This spring holds the left end of a cutter's shaft up against a dough roller, and lets go when a finger presses it. Datum: the axis of a round arbor on the left upright's inner face.

- The arbor is 10 mm across and 12 mm long. A screw and a 15 mm washer close its end.
- A 6 mm peg, 3.5 mm long, stands 3 mm behind and 17 mm above the arbor, to take the reaction.
- The shaft lies 36 mm in front of the arbor and 18 mm below it. It has a groove 5 mm across and 3 mm wide, centred 10 mm from the upright.
- The shaft turns in the spring, which must lift it with 18 N.
- A gear turns 13 mm from the upright.
- Release and refitting by fingertip, without tools.
- Wet cloth and dough crumbs. 1,500 a year.

One length of wire can be spring, bearing and release lever, so I bend it all from 2.5 mm stainless spring wire, type 301.

Three coils with a mean radius of 7 mm hang on the arbor with 1.5 mm of play. The leg and the tail bend too, like another (38 + 14) / (3π × 14) = 0.4 of a coil, so the stiffness is E d⁴/(64 D n) = 190,000 × 39 / (64 × 14 × 3.4) = 2,430 N mm per radian. The coil is wound 15 degrees less than it sits, so fitting the shaft winds it up to 640 N mm. The shaft lies 36 mm in front of the arbor, so that lifts it with 18 N. With 1.15 for the coil's curvature, the wire sees about 480 MPa, moderate for spring wire.

The tail lies along the upright, under the peg. The coils step outward 2.9 mm a turn, which brings the leg into line with the groove and still clear of the gear.

The hook's inside radius is 2.53 mm, a running fit on the groove. Past it the wire curls away into a 9 mm lip, which guides the shaft in and gives the fingertip its place.

CAD program (CadQuery, mm):

```python
"""Left retainer. A torsion spring about Z: its tail points along +X, its leg along -X ends in the hook and its lip.

It is drawn as it sits on the shaft; free, the coil is wound 15 degrees less.
z = 0 is the upright's inner face. The coil's axis hangs 0.75 mm below the arbor's, and +X points to the rear, raised 41 degrees.
"""

from math import atan2, cos, degrees, hypot, radians, sin
import cadquery as cq

ROLLER_D, AXIS_Z, FRONT_Y = 64.5, 127, -33
GEAR_TEETH = 26
PINION_TEETH = 20
CUTTER_R = ROLLER_D / 2 * PINION_TEETH / GEAR_TEETH
CUTTER_ANGLE, CUTTER_REACH = -94, ROLLER_D / 2 + CUTTER_R + 0.03  # degrees round the dough roller's axis from the rear, and the distance between the axes
CUTTER_Y, CUTTER_Z = FRONT_Y + CUTTER_REACH * cos(radians(CUTTER_ANGLE)), AXIS_Z + CUTTER_REACH * sin(radians(CUTTER_ANGLE))
GROOVE_D = 5
WIRE_D, HOOK_RISE, TIP_L = 2.5, 50, 1
LIP_R, LIP_ANGLE, LIP_L = 5, 70, 9  # leads the shaft in, and a fingertip on it frees the cutter
COILS = 3
COIL_R = 7
COIL_PITCH = 2.9
TAIL_L = 18
ARBOR_D = 10
ARBOR_Y = -1
ARBOR_Z = 88
COIL_Y, COIL_Z = ARBOR_Y, ARBOR_Z - COIL_R + (WIRE_D + ARBOR_D) / 2  # the coil hangs on its arbor
HOOK_R = (GROOVE_D + WIRE_D) / 2 + 0.03
LEG_L = (hypot(COIL_Y - CUTTER_Y, COIL_Z - CUTTER_Z) ** 2 - (COIL_R + HOOK_R) ** 2) ** 0.5
LEG_SLOPE = degrees(atan2(COIL_Z - CUTTER_Z, COIL_Y - CUTTER_Y) + atan2(COIL_R + HOOK_R, LEG_L))
HOOK_ANGLE = LEG_SLOPE + HOOK_RISE
TAIL_OFF = WIRE_D / 2 + 0.1  # from the upright's inner face
side = -1


def step(length, angle):
    """A move in XY, its angle measured from -X towards +Y."""
    return cq.Vector(-length * cos(radians(angle)), length * sin(radians(angle)), 0)


def line(start, move):
    return cq.Edge.makeLine(start, start + move)


def arc(previous, end):
    """An arc that runs on smoothly from the previous edge."""
    return cq.Edge.makeTangentArc(previous.endPoint(), previous.tangentAt(1), end)


start = cq.Vector(TAIL_L, COIL_R, -side * TAIL_OFF)
path = [line(start, step(TAIL_L, 0))]
for i in range(1, 8 * COILS + 1):
    turn = radians(45 * i)
    end = cq.Vector(-COIL_R * sin(turn), COIL_R * cos(turn), -side * (TAIL_OFF + i * COIL_PITCH / 8))
    path.append(arc(path[-1], end))
path.append(line(path[-1].endPoint(), step(LEG_L, 0)))
hook_chord = step(2 * HOOK_R * sin(radians(HOOK_ANGLE / 2)), HOOK_ANGLE / 2)
path.append(arc(path[-1], path[-1].endPoint() + hook_chord))
path.append(line(path[-1].endPoint(), step(TIP_L, HOOK_ANGLE)))
lip_chord = step(2 * LIP_R * sin(radians(LIP_ANGLE / 2)), HOOK_ANGLE - LIP_ANGLE / 2)
path.append(arc(path[-1], path[-1].endPoint() + lip_chord))
path.append(line(path[-1].endPoint(), step(LIP_L, HOOK_ANGLE - LIP_ANGLE)))

spring = (
    cq.Workplane(cq.Plane(origin=start, xDir=(0, 1, 0), normal=(-1, 0, 0)))
    .circle(WIRE_D / 2)
    .sweep(cq.Wire.assembleEdges(path), transition="transformed")
)

result = spring
```
